The stem is the air cylinder and tip nozzle of a 300 µL pipette, and hangs from a metal plate whose underside is the datum. The plate has a 13 mm recess 2 mm deep, and M2.5 threads 10.5 mm either side along y; 4 mm rods pass 10.5 mm either side along x; a 4 mm piston comes down the axis, its tip moving from 13 to 58 mm below the datum; a 5 x 1.5 O-ring, centred 9.1 mm below, must be wedged inwards under 26 N from a spring stack 9.6 mm across; and an ejector sleeve, 9.7 mm across inside at its top and 6.1 mm at its end 91 mm lower, stops against the stem 11.5 mm below the datum. The nozzle ends 119.5 mm below, takes tips with a 5.2 mm mouth narrowing 0.07 mm per mm, and bears 50 N up and 30 N down; 3,000 a year, wiped with ethanol.

Long narrow bores are costly to drill 3,000 times, so this is a PC-ABS moulding over one core, pulled along its axis to keep parting lines off the cone.

- **Nozzle:** 4.75 mm at the end, widening 0.07 mm per mm for 10 mm. Seated 7 mm deep it has 0.04 mm of press. Its end section of 16 mm² sees 50 / 16 = 3.1 MPa.
- **Air path:** the cylinder is reamed to 4.3 mm to leave little air round the piston, and ends 0.9 mm below its lowest point. A 1.5 mm outlet widens upwards for the core.
- **Seal:** a 90° cone, 8.4 mm wide at its mouth, turns the spring's push into pressure on the ring. The chamber above is 10.4 mm.
- **Fixing:** a 12.95 mm register centres it in the recess. The flange is oval, 28 mm along the screws but 15.6 mm across, so the rods pass. The 14 mm head below it stops the sleeve.

The model, in build123d:

```python
"""Stem. Its origin is the nozzle's end."""

from math import radians, tan
from build123d import *

DATUM = 96  # from the nozzle's end up to the level that the Z_ heights count from; the plate's underside, Z_BASE, is 119.5 up
DRAFT = 0.5  # degrees by which the outside, the chamber and the outlet widen upwards, to leave the mould
CLEAR_M25 = 2.7
CONE_D, CONE_TAPER, CONE_L = 4.75, 0.07, 10  # tip cone 200
NOZZLE_D = 5.7
NECK = 21
STEM_D, HEAD_D, CHAMBER_D, Z_SHOULDER = 7.6, 14, 10.4, 12
CYLINDER_D, CYLINDER_L, OUTLET_D = 4.3, 50, 1.5  # reamed close round the piston, to keep the air cushion small
REGISTER_D, REGISTER_H, REGISTER_PLAY = 13, 2, 0.05  # centres the stem in the base plate
EAR_T, EAR_W, STEM_SCREWS = 3, 7, [(0, -10.5), (0, 10.5)]
GLAND_D = 8.4
SEAL_T = 1
SEAL_GAP = 0.4
SEAT_T = 1.5
SEAL_SPRING = dict(wire=1, outer=9.5, active_coils=2.5, free_length=12.5, fitted_length=8)  # 26 N, against 7 N of drag
ROD_CHAMFER = 0.3
Z_SEAL = Z_SHOULDER + 3
Z_CHAMBER = Z_SEAL - SEAL_GAP
Z_SPRING = Z_SEAL + SEAL_T + SEAT_T
Z_BASE = Z_SPRING + SEAL_SPRING["fitted_length"] - REGISTER_H


def lean(depth, angle=DRAFT):
    return depth * tan(radians(angle))


shoulder, chamber, top = (DATUM + z for z in (Z_SHOULDER, Z_CHAMBER, Z_BASE))
floor, end, register = chamber - CYLINDER_L, top + REGISTER_H - 0.5, (REGISTER_D - REGISTER_PLAY) / 2
channel = OUTLET_D / 2 + lean(floor)
with BuildPart() as stem:
    with BuildSketch(Plane.XZ) as section:
        Polygon((OUTLET_D / 2, 0), (CONE_D / 2, 0), ((CONE_D + CONE_TAPER * CONE_L) / 2, CONE_L), (NOZZLE_D / 2, NECK - 1),
                (STEM_D / 2, NECK), (STEM_D / 2 + lean(shoulder - NECK), shoulder),
                (HEAD_D / 2, shoulder), (HEAD_D / 2 + lean(top - shoulder), top),
                (register, top), (register, end - ROD_CHAMFER), (register - ROD_CHAMFER, end),
                (CHAMBER_D / 2 + lean(end - chamber), end), (CHAMBER_D / 2, chamber),
                (GLAND_D / 2, chamber), (CYLINDER_D / 2, chamber - (GLAND_D - CYLINDER_D) / 2), (CYLINDER_D / 2, floor),
                (channel, floor - lean(CYLINDER_D / 2 - channel, 31)), align=None)
        fillet(section.vertices().group_by(Axis.Y)[0].sort_by(Axis.X)[-1], 0.3)
    revolve()
    with BuildSketch(Plane.XY.offset(top)):  # oval flange
        Ellipse(HEAD_D / 2 + 0.8, STEM_SCREWS[1][1] + EAR_W / 2)
        Circle(register, mode=Mode.SUBTRACT)
        with Locations(STEM_SCREWS):
            Circle(CLEAR_M25 / 2, mode=Mode.SUBTRACT)
    extrude(amount=-EAR_T)
    fillet(stem.edges().filter_by_position(Axis.Z, top - EAR_T, top - EAR_T).filter_by(GeomType.CIRCLE).sort_by(SortBy.RADIUS)[-1], 0.4)

result = stem.part
```
